This platform turns ±175° on a camera's pan bearing and carries the body; positions are x, y (rear positive) from the pan axis, heights from the bearing's underside. It meets the 24 x 5 mm outer ring, capped at 3.3 mm by three 2 mm screws on radius 15.3; 5.2 mm cone bosses at (±30.2, -19.6), height 15.5, and (±30.2, 19.6), height 25.5, screwed from below; a trim ring's flange at -1, radius 45 to 47.8, keyed in front; a motor flange at 0.5, its 8 mm pilot at (0, -21.6), screws at (-15.4, -13.5) and (2.3, -38.9); a board at 4.5, screws at (±19, 30); a speaker's lower edge at (0, 37), height 3.7; and two 1.2 mm wires gripped at (-2.5, 16.6), height 17. Below are a fixed gear wheel, radius 15.2, top -2.5; the motor's pinion, radius 8, its hub up to -1.5; the foot's rim, radius 41.2 to 42.8, top -5.9; a thrust rib, radius 31, top -1.6, and a front stop lug, radius 31 to 35.6, 5.2° wide at its root, top -2; loads are 30 N down and 1 N m, yearly need 20,000.

So many neighbours at different heights call for one ABS moulding, with a plate 1.8 mm thick.

The bearing seat is 24.2 mm wide with nine crush ribs, and a ledge closes it below. The cap takes the downward load, 10 N on each of its screws.

Four hollow pillars reach up to the cone's bosses. Each ends in a cup that finds its boss and a 1.6 mm floor for the screw head, which comes up the hollow from below. Ribs tie three pillars to the bearing seat; the motor stands in the fourth rib's place.

The underside clears the thrust rib by 0.3 mm, so it rubs only when someone leans on the body. The stop lug at the rear is 3.2 mm wide and about 3.1 mm thick. At 34 mm radius 1 N m is 29 N, which acts 2.45 mm from the root: about 14 MPa.

A slotted fork grips the wires, a short rib holds up the speaker, and a 2 mm key sets the trim ring.

The model, in CadQuery:

```python
"""Deck. Carries the cone on the pan bearing. Here z counts from the table: the bearing's underside, the brief's zero, is at z = 19.5"""

import math
import cadquery as cq

WALL, DRAFT = 1.8, 1.0
BOSS, PILOT, CLEAR, HEAD_ROOM = 5.2, 2.05, 2.9, 5.6  # for 2.6 mm thread-forming screws
SMALL_BOSS = 4.2
SMALL_PILOT = 1.6
MOTOR_OFFSET = 8
MOTOR_EARS = 31
MOTOR_PILOT = 8
FOOT_TOP = 13.6
PAIR_GRIP = 2.2
PAIR_Z = 36.5
FORK_AT = (-2.5, 16.6)
THRUST_R, STOP_R, STOP_ANGLE = 31, 35.6, 2.6
MODULE = 0.8
WHEEL_TEETH = 36
PINION_TEETH = 18
PAN_CENTRES = MODULE * (WHEEL_TEETH + PINION_TEETH) / 2
WHEEL_TOP = 17
BEARING_D = 24
BEARING_Z = 19.5
SEAT_PLAY, SEAT_GRIP, SEAT_RIBS = 0.2, 0.08, 9  # each ring has play in its seat, and crush ribs centre it
CAP_SCREW_R = 15.3
CAP_Z = 22.8
DECK_Z, DECK_R = 20, 47.3
PAN_SHAFT = (0, -PAN_CENTRES)
PAN_MOTOR_TURN = 125  # the motor's body is swung round its shaft, clear of the camera's round head and the cone
PILLARS = [(x, y, z) for x in (-30.2, 30.2) for y, z in ((-19.6, 35), (19.6, 45))]  # and where the cone's bosses stand on them
PILLAR_FLOOR = 1.6
DRIVER_Z = 24
DRIVER_SCREWS, DRIVER_RESTS = [(-19, 30), (19, 30)], [(-9, 20.5), (9, 20.5)]
RING_FLANGE = 1.5
RING_KEY, RING_KEY_R = 2, 46  # width and reach of the deck's key
SPEAKER_D = 28
SPEAKER_Y = 38.4
SPEAKER_Z = 37.2


def tan(degrees):
    return math.tan(math.radians(degrees))


def polar(radius, degrees):
    return radius * math.cos(math.radians(degrees)), radius * math.sin(math.radians(degrees))


def sector(z, inner, outer, middle, arc):
    """Part of a ring."""
    first, last = middle - arc / 2, middle + arc / 2
    return (
        cq.Workplane("XY", origin=(0, 0, z))
        .moveTo(*polar(inner, first))
        .lineTo(*polar(outer, first))
        .threePointArc(polar(outer, middle), polar(outer, last))
        .lineTo(*polar(inner, last))
        .threePointArc(polar(inner, middle), polar(inner, first))
        .close()
        .val()
    )


def turn(profile, at=((0, 0),)):
    """Revolves a profile (radius, height) at each place."""
    body = cq.Workplane("XZ").polyline(profile).close().revolve(360, (0, 0, 0), (0, 1, 0)).val()
    return cq.Workplane("XY").pushPoints(list(at)).eachpoint(lambda place: body.moved(place))


def peg(diameter, tip, root, draft=DRAFT):
    """Profile of a boss or pocket that has this diameter at its tip and widens toward its root."""
    return [(0, tip), (diameter / 2, tip), (diameter / 2 + abs(root - tip) * tan(draft), root), (0, root)]


def bore(diameter, mouth, end, lead=0.3):
    """Profile of a straight hole with a lead-in chamfer at its mouth."""
    step = math.copysign(lead, end - mouth)
    return [(0, mouth), (diameter / 2 + lead, mouth), (diameter / 2, mouth + step), (diameter / 2, end), (0, end)]


def pilot(diameter, mouth, end):
    """Profile of a drafted pilot hole for a thread-forming screw, which has this diameter 3 mm down."""
    way = math.copysign(1, end - mouth)
    radius = lambda depth: diameter / 2 + (3 - depth) * tan(0.55)
    return [(0, mouth), (radius(0) + 0.3, mouth), (radius(0.3), mouth + 0.3 * way), (radius(abs(end - mouth)), end), (0, end)]


def rib(z, start, end, height, thickness=1.1):
    """A drafted rib that stands at height z between two points."""
    dx, dy = end[0] - start[0], end[1] - start[1]
    root = thickness / 2 + height * tan(0.6)
    return (
        cq.Workplane(cq.Plane(origin=(start[0], start[1], z), xDir=(-dy, dx, 0), normal=(dx, dy, 0)))
        .polyline([(-root, 0), (root, 0), (thickness / 2, height), (-thickness / 2, height)])
        .close()
        .extrude(math.hypot(dx, dy))
    )


def crush_ribs(diameter, root, tip):
    """Half-round ribs with tapered ends, in a bore, which grip a ring of this diameter."""
    centres = [polar((diameter - SEAT_GRIP) / 2 + 0.6, 360 * (k + 0.25) / SEAT_RIBS) for k in range(SEAT_RIBS)]
    return turn([(0, root), (0.6, root), (0.6, tip - 0.8), (0.3, tip), (0, tip)], centres)


CAP_SCREWS = [polar(CAP_SCREW_R, a) for a in (60, 180, 300)]
PAN_MOTOR = cq.Location((*PAN_SHAFT, DECK_Z), (0, 0, 1), PAN_MOTOR_TURN)
PAN_MOTOR_SCREWS = [(PAN_MOTOR * cq.Location((x * MOTOR_EARS / 2, MOTOR_OFFSET, 0))).toTuple()[0][:2] for x in (-1, 1)]


def pan_stop(inner, angle, root, tip):
    """One of the two lugs that together take up 10 degrees of the turn."""
    lean = abs(tip - root) * tan(DRAFT)
    return cq.Solid.makeLoft(
        [sector(z, inner + less, STOP_R - less, angle, 2 * (STOP_ANGLE - math.degrees(less / STOP_R))) for z, less in ((root, 0), (tip, lean))]
    )


under, ledge, seat = DECK_Z - WALL, DECK_Z - RING_FLANGE, BEARING_D / 2
deck = (
    turn([(seat - 1.1, under), (42.9, under), (43.1, ledge - WALL), (DECK_R, ledge - WALL), (DECK_R, ledge - 0.3), (DECK_R - 0.3, ledge), (44.8, ledge), (44.6, DECK_Z),
          (seat + 1.9, DECK_Z), (seat + 1.8, CAP_Z), (seat - 1.1, CAP_Z)])
    .union(turn(peg(SMALL_BOSS + 0.4, CAP_Z, DECK_Z), CAP_SCREWS))
    .union(turn(peg(SMALL_BOSS, WHEEL_TOP + 0.6, under), CAP_SCREWS))
    .cut(turn(bore(BEARING_D + SEAT_PLAY, CAP_Z, BEARING_Z)))
    .union(crush_ribs(BEARING_D, BEARING_Z, CAP_Z - 0.4))
    .cut(turn(pilot(SMALL_PILOT, CAP_Z, WHEEL_TOP + 0.6), CAP_SCREWS))
)

# hollow pillars, each with a cup for a boss of the cone
for x, y, top in PILLARS:
    a = math.degrees(math.atan2(y, x))
    if x > 0 or y > 0:  # the motor stands in the fourth rib's place
        deck = deck.union(rib(DECK_Z, polar(seat + 1, a), (x, y), 2.8))
    deck = (
        deck.union(turn(peg(8.2, top + 0.8, DECK_Z, 0.7), [(x, y)]))
        .cut(turn(peg(HEAD_ROOM, top - PILLAR_FLOOR, under, 0.7), [(x, y)]))
        .cut(turn(peg(BOSS + 0.2, top, top + 0.8, 20), [(x, y)]))
        .cut(turn(peg(CLEAR, top - PILLAR_FLOOR, top, 0), [(x, y)]))
    )

# pan motor
deck = (
    deck.union(turn(peg(BOSS, DECK_Z - 5.7, under), PAN_MOTOR_SCREWS))
    .cut(turn(pilot(PILOT, DECK_Z, DECK_Z - 5.7), PAN_MOTOR_SCREWS))
    .cut(turn(bore(MOTOR_PILOT + 0.1, DECK_Z, under), [PAN_SHAFT]))
)

# driver board: two bosses, and two rests under its sockets
deck = (
    deck.union(turn(peg(SMALL_BOSS, DRIVER_Z, DECK_Z), DRIVER_SCREWS))
    .cut(turn(pilot(SMALL_PILOT, DRIVER_Z, under + 0.9), DRIVER_SCREWS))
    .union(turn(peg(2, DRIVER_Z, DECK_Z), DRIVER_RESTS))
)

# this rib keeps the speaker up in the cone's guides
deck = deck.union(rib(DECK_Z, (0, SPEAKER_Y - 3), (0, SPEAKER_Y - 0.4), SPEAKER_Z - SPEAKER_D / 2 - DECK_Z - 0.05, 1.4))

# fork that grips the power pair ahead of its plug
x, y = FORK_AT
fork = (
    cq.Workplane("XY", origin=(x, y, DECK_Z))
    .rect(6.4, 2.3)
    .workplane(offset=PAIR_Z + 1.7 - DECK_Z)
    .rect(6, 1.9)
    .loft()
)
half = PAIR_GRIP / 2
slot = [(-half - 0.4, 1.7), (-half, 1), (-half, -1), (half, -1), (half, 1), (half + 0.4, 1.7)]
deck = deck.union(fork).cut(cq.Workplane("XZ", origin=(x, y, PAIR_Z)).polyline(slot).close().extrude(2, both=True))

# key that clocks the trim ring
deck = deck.union(rib(ledge, (0, 2 - RING_KEY_R), (0, -RING_KEY_R), RING_FLANGE, RING_KEY))

# lug of the pan stop
deck = deck.union(cq.Workplane(obj=pan_stop(THRUST_R + 1.4, 90, under, FOOT_TOP + 0.4)))

result = deck
```
